- Job: takes the turn motor's torque down to a gear wheel deep inside a robot's turning head.
- Datum: the motor's mounting face; distances run along its shaft, away from the motor.
- Motor shaft: Ø35, ends at 40 mm, 10 mm key, M8 thread in its end.
- Shaft seal for Ø50: 11.5 to 24 mm.
- Ball bearing 50 × 90 × 20: 128 to 148 mm. It goes on from the far end, and its outer ring floats in the housing.
- Driven wheel: module 2, 76 teeth, 174 to 188 mm, axis 96 mm away. Backlash 0.08 mm.
- Peak torque 48 N m, both ways; 3,800 rpm; soft grease.
- 1,000 a year.

The centre distance leaves 20 teeth. Their tips measure Ø44, so the Ø50 bearing passes over them. The teeth run from 173 to 191 mm and overlap the wheel at both ends.

The wheel lies far below the motor, so gear and sleeve are one piece, 186 mm long. The bearing stands between a Ø57 shoulder and a circlip, close to the teeth, which keeps the lever of the 2.5 kN tooth load short (48 N m at 20 mm radius, with its radial part).

One long M8 screw draws the sleeve against the shaft's end. Its head sits 67 mm deep in a Ø14 bore, which leaves 10.5 mm of metal under the teeth.

I turn it from 16MnCr5, hob it and slot its keyway, then case-harden it. The keyway ends in a turned undercut of Ø46. The keyway's corners reach Ø44.5, so in an undercut of Ø44 the slotting tool would strike 0.3 mm of steel. Ø46 still leaves 5.5 mm of wall around it. The thinnest wall, 2.7 mm at the keyway's corners, keeps a tough core under a 0.4 mm case. Bore, bearing seat and seal surface are ground after hardening.

The part in build123d (millimetres):

```python
"""S input gear. The motor's mounting face is at z = 0, and the brief's distances run toward -z."""

import math
from collections import namedtuple
from functools import cache
from build123d import *

Round = namedtuple("Round", "z0 outside inside fits relief", defaults=((), (), None))  # relief: (diameter, z0) of the undercut at the end of a blind keyway
Facing = namedtuple("Facing", "name plane")
Seat = namedtuple("Seat", "name plane steps fits points", defaults=((), ((0, 0),)))  # steps: (diameter, depth)
Groove = namedtuple("Groove", "name plane d top depth points", defaults=(((0, 0),),))  # in a seat's wall
Teeth = namedtuple("Teeth", "module count z0 z1 thin", defaults=(0.05,))  # thin: what comes off each tooth for backlash, in modules
Keyway = namedtuple("Keyway", "d w z0 z1")  # in a shaft or bore of diameter d, on the +x side
Motor = namedtuple("Motor", "name kw square flange spigot pcd screw stack rear length shaft reach key tap kg")


def polar(r, angle):
    return (r * math.cos(math.radians(angle)), r * math.sin(math.radians(angle)))


PITCH = {3: 0.5, 4: 0.7, 5: 0.8, 6: 1, 8: 1.25, 10: 1.5, 12: 1.75, 20: 2.5}
CAP_HEAD = {3: (5.5, 2.5), 4: (7, 3), 5: (8.5, 4), 6: (10, 5), 8: (13, 6), 10: (16, 8), 12: (18, 10), 20: (30, 17)}  # ISO 4762: head, key
LEAD_IN = 0.5
RING_FIT = 0.01  # interference of a thin ball bearing's ring; only one ring of each bearing has any
RELIEF = 3  # width of the undercut that a slotting tool runs out into
S_MOTOR = Motor("S motor", 3.0, 180, 18, 114.3, 200, 12, 100, 183, 215, 35, 40, 10, 8, 21)
S_THIN = 0.02
BEARINGS = {"6210": (50, 90, 20), "6812": (60, 78, 10), "6810": (50, 65, 7), "32913": (65, 90, 17), "32909": (45, 68, 15), "32005": (25, 47, 15), "6003": (17, 35, 10),
            "6912": (60, 85, 13), "6808": (40, 52, 7), "6905": (25, 42, 9), "6004": (20, 42, 12), "6902": (15, 28, 7), "6001": (12, 28, 8), "687": (7, 14, 5)}
S_PINION = Teeth(2, 20, -191, -173, S_THIN)
TOWER_TOP = 446
S_SEAT_T = 14
S_BEARING = "6210"
S_BEARING_Z = 312
Turned = namedtuple("Turned", "shape teeth slots keys bevel cuts", defaults=((), (), (), None, ()))
KEY_HIGH = {4: 4, 6: 6, 8: 7, 10: 8}  # DIN 6885
BEVEL_MODULE = 3
BEVEL_TIP = 2.4
BEVEL_ROOT = 3
BEVEL_PLAY = 0.07
HUB_END = -5  # of a gear on a motor's shaft, from the motor's flange


def tip(teeth):
    return teeth.module * (teeth.count + 2)


def slot_top(way):
    return (way.d + KEY_HIGH[way.w]) / 2 + 0.2


def relief(way, z0):
    """The undercut clears the keyway's corners, which reach further out than the middle of its floor."""
    return math.ceil(2 * math.hypot(slot_top(way), way.w / 2) + 0.5), z0


def motor_gear(motor, teeth, neck, screw_z, hole):
    """A gear that is keyed on a motor's shaft and drawn against its end by a screw whose head bears at screw_z."""
    sunk = [(CAP_HEAD[motor.tap][0] + 1, screw_z)] if screw_z > teeth.z0 else []
    slot = Keyway(motor.shaft, motor.key, RELIEF - motor.reach, HUB_END)
    shape = Round(teeth.z0, [(tip(teeth), teeth.z1), *neck], [*sunk, (hole, -motor.reach), (motor.shaft, HUB_END)], [motor.shaft, 50 + RING_FIT, 50, 42], relief(slot, -motor.reach))
    return Turned(shape, [teeth], [slot])


def apex(bevel):
    return BEVEL_MODULE * bevel.count / 2 / math.tan(math.radians(bevel.cone))


def on_back_cone(bevel, height, scale=1.0):
    """(radius, z) of the point so high over the pitch cone at the heel, drawn toward the apex by scale."""
    out, up = polar(height, bevel.cone)
    return scale * (BEVEL_MODULE * bevel.count / 2 + out), apex(bevel) - scale * (apex(bevel) - up)


def toe(bevel):
    return 1 - bevel.face * math.cos(math.radians(bevel.cone)) / apex(bevel)


S_JOURNAL_Z = S_BEARING_Z - TOWER_TOP - S_SEAT_T
S_INPUT_GEAR = motor_gear(S_MOTOR, S_PINION, [(34, S_JOURNAL_Z - 5), (50 + RING_FIT, S_JOURNAL_Z - 2.15), (47, S_JOURNAL_Z), (50 + RING_FIT, S_JOURNAL_Z + BEARINGS[S_BEARING][2]),
                                              (57, -30), (50, HUB_END)], -124, 10.5)


def outline(points, r=0.0):
    """A flat face through corner points, with its corners rounded."""
    if sum(a[0] * b[1] - b[0] * a[1] for a, b in zip(points, [*points[1:], points[0]])) < 0:
        points = points[::-1]
    face = Face(Wire.make_polygon(points))
    return face.fillet_2d(r, face.vertices()) if r else face


def oblong(x0, x1, y0, y1, r=0.0):
    return outline([(x0, y0), (x1, y0), (x1, y1), (x0, y1)], r)


def disc(d, at=(0, 0)):
    return Face(Wire.make_circle(d / 2, Plane((*at, 0))))


def prism(face, z0, z1, plane=Plane.XY, taper=0.0, edge=0.0, mode=Mode.ADD):
    """Extrudes a face from z0 to z1 over a plane; edge rounds the far rim."""
    way = Axis(plane.offset(z0).origin, plane.z_dir * (z1 - z0))
    block = Solid.extrude(plane.offset(z0) * face, plane.z_dir * (z1 - z0))
    if taper:
        block = block.draft(block.faces().sort_by(way)[1:-1], Plane(way.position, z_dir=way.direction), taper)
    if edge:
        block = block.fillet(edge, block.faces().sort_by(way)[-1].edges())
    add(block, mode=mode)


def spun(points, plane=Plane.XY, mode=Mode.ADD):
    """Revolves (radius, height) points about a plane's normal."""
    revolve(plane.location * (Plane.XZ * outline(points)), Axis(plane.origin, plane.z_dir), mode=mode)


def to_axis(points):
    return [(0, points[0][1]), *points, (0, points[-1][1])]


def contour(z0, steps, side):
    """(radius, z) along the outside (side 1) or the bore (side -1) of a turned shape, with a lead-in on each proud edge."""
    spans = [(*((v / 2 for v in d) if isinstance(d, tuple) else (d / 2, d / 2)), a, b) for (d, b), a in zip(steps, [z0, *(z for _, z in steps)])]
    points = []
    for k, (r0, r1, a, b) in enumerate(spans):
        plain = r0 == r1 > (0 if side > 0 else 5.6) and b - a > 3 * LEAD_IN
        first = plain and (k == 0 or side * (r0 - spans[k - 1][1]) > 1.6)
        last = plain and (k == len(spans) - 1 or side * (r1 - spans[k + 1][0]) > 1.6)
        points += [(r0 - side * LEAD_IN, a), (r0, a + LEAD_IN)] if first else [(r0, a)]
        points += [(r1, b - LEAD_IN), (r1 - side * LEAD_IN, b)] if last else [(r1, b)]
    return [p for p, q in zip(points, [None, *points]) if p != q]


def turn(shape):
    bore = contour(shape.z0, shape.inside or [(0, shape.outside[-1][1])], -1)
    spun([*contour(shape.z0, shape.outside, 1), *reversed(bore)])
    if shape.relief:
        d, z = shape.relief
        prism(disc(d), z, z + RELIEF, mode=Mode.SUBTRACT)


def lead_ins(seat):
    """(diameter, depth of its mouth) for each fit of a seat that has room for a chamfer."""
    above = [(math.inf, 0), *seat.steps]
    return [(d, top) for (d, _), (wider, top) in zip(seat.steps, above) if d in seat.fits and wider - d > 7]


def cut_profile(cut):
    if isinstance(cut, Groove):
        return to_axis([(cut.d / 2, -cut.top), (cut.d / 2, -cut.depth)])
    if isinstance(cut, Seat):
        steps, chamfers = cut.steps, dict(lead_ins(cut))
    else:
        hole = [(cut.d, cut.thread), (cut.d - (cut.pitch or PITCH[cut.d]), cut.depth)] if cut.thread else [(cut.d, cut.depth)]
        steps, chamfers = [*([cut.head] if cut.head else []), *hole], {}
    points = []
    for (d, depth), top in zip(steps, [0, *(z for _, z in steps)]):
        points += [(d / 2 + LEAD_IN, -top), (d / 2, -top - LEAD_IN)] if d in chamfers else [(d / 2, -top)]
        points.append((d / 2, -depth))
    return to_axis(points)


def machine(cuts):
    """Cuts seats and holes. Threads are plain, at their major diameter."""
    tools = [(cut, Solid.revolve(Plane.XZ * outline(cut_profile(cut)), 360, Axis.Z)) for cut in cuts if not isinstance(cut, Facing)]
    if tools:
        add([cut.plane.location * Pos(*p) * tool for cut, tool in tools for p in cut.points], mode=Mode.SUBTRACT)


def tooth_half_angle(module, count, radius, play):
    """Half the angle that an involute tooth of 20 degrees spans at a radius."""
    pitch, pressure = module * count / 2, math.radians(20)
    roll = math.acos(min(1, pitch * math.cos(pressure) / radius))
    return (math.pi * module / 2 - play) / (2 * pitch) + math.tan(pressure) - pressure - math.tan(roll) + roll


@cache
def gear_outline(teeth, over=0.0):
    """Spur teeth, the first on +x; over lets them stand past the blank's turned tips."""
    module, count = teeth.module, teeth.count
    root, top = module * (count / 2 - 1.25), module * (count / 2 + 1) + over
    foot = max(root, module * count / 2 * math.cos(math.radians(20)))

    def point(k, side, r):
        return polar(r, 360 * k / count + side * math.degrees(tooth_half_angle(module, count, r, teeth.thin * module)))

    rim = []
    for k in range(count):
        for side in (-1, 1):
            rim.append(Edge.make_three_point_arc(*(point(k, side, r) for r in (foot, (foot + top) / 2, top))))
            if foot > root:
                rim.append(Edge.make_line(point(k, side, root), point(k, side, foot)))
        rim += [Edge.make_line(point(k, -1, top), point(k, 1, top)), Edge.make_line(point(k, 1, root), point(k + 1, -1, root))]
    return Face(Wire(rim))


def bevel_gap(bevel, steps=5):
    """Half of a tooth gap on the back cone, from the root up: (half width, height over the pitch cone)."""
    count = bevel.count / math.cos(math.radians(bevel.cone))
    pitch = BEVEL_MODULE * count / 2
    flank = []
    for height in (-1.2 + (BEVEL_TIP + 1.8) * k / steps for k in range(steps + 1)):
        angle = math.pi / count - tooth_half_angle(BEVEL_MODULE, count, pitch + height, BEVEL_PLAY)
        out, up = on_back_cone(bevel, height)
        about = angle / math.cos(math.radians(bevel.cone))
        drop = out * (1 - math.cos(about))
        stretch = 1 / (1 - drop * math.sin(math.radians(bevel.cone)) * math.cos(math.radians(bevel.cone)) / apex(bevel))
        flank.append((stretch * out * math.sin(about), stretch * (height - drop * math.cos(math.radians(bevel.cone)))))
    return [(flank[0][0] - 0.25, -BEVEL_ROOT), *flank]


def cut_bevel_teeth(bevel):
    def gap(k):
        left, right = ([(on_back_cone(bevel, h, k)[0], side * k * w, on_back_cone(bevel, h, k)[1]) for w, h in bevel_gap(bevel)] for side in (1, -1))
        lines = (left[:2], right[:2], (left[0], right[0]), (left[-1], right[-1]))
        return Wire([*(Edge.make_spline([Vector(p) for p in flank[1:]]) for flank in (left, right)), *(Edge.make_line(*ends) for ends in lines)])

    tool = Solid.make_loft([gap(1.02), gap(toe(bevel) - 0.15)], ruled=True)
    add([Rot(Z=360 * (k + 0.5) / bevel.count) * tool for k in range(bevel.count)], mode=Mode.SUBTRACT)


def key_outline(w, z0, z1):
    with BuildSketch() as slot:
        with Locations((0, (z0 + z1) / 2)):
            SlotOverall(z1 - z0, w, rotation=90)
    return slot.face()


def point(place, *p):
    return [round(v, 4) for v in (place * Pos(*p)).position] if p else point(place, 0, 0, 0)


piece = S_INPUT_GEAR

with BuildPart() as part:
    turn(piece.shape)
    for teeth in piece.teeth:
        gaps = Face(disc(tip(teeth) + 2).outer_wire(), [gear_outline(teeth, 0.1).outer_wire()])
        prism(gaps, teeth.z0, teeth.z1, mode=Mode.SUBTRACT)
    if piece.bevel:
        cut_bevel_teeth(piece.bevel)
    for way in piece.slots:
        prism(oblong(0, slot_top(way), -way.w / 2, way.w / 2), way.z0, way.z1, mode=Mode.SUBTRACT)
    for way in piece.keys:
        prism(key_outline(way.w, way.z0, way.z1), (way.d - KEY_HIGH[way.w]) / 2, way.d, Plane.YZ, mode=Mode.SUBTRACT)
    machine(piece.cuts)

result = part.part
```
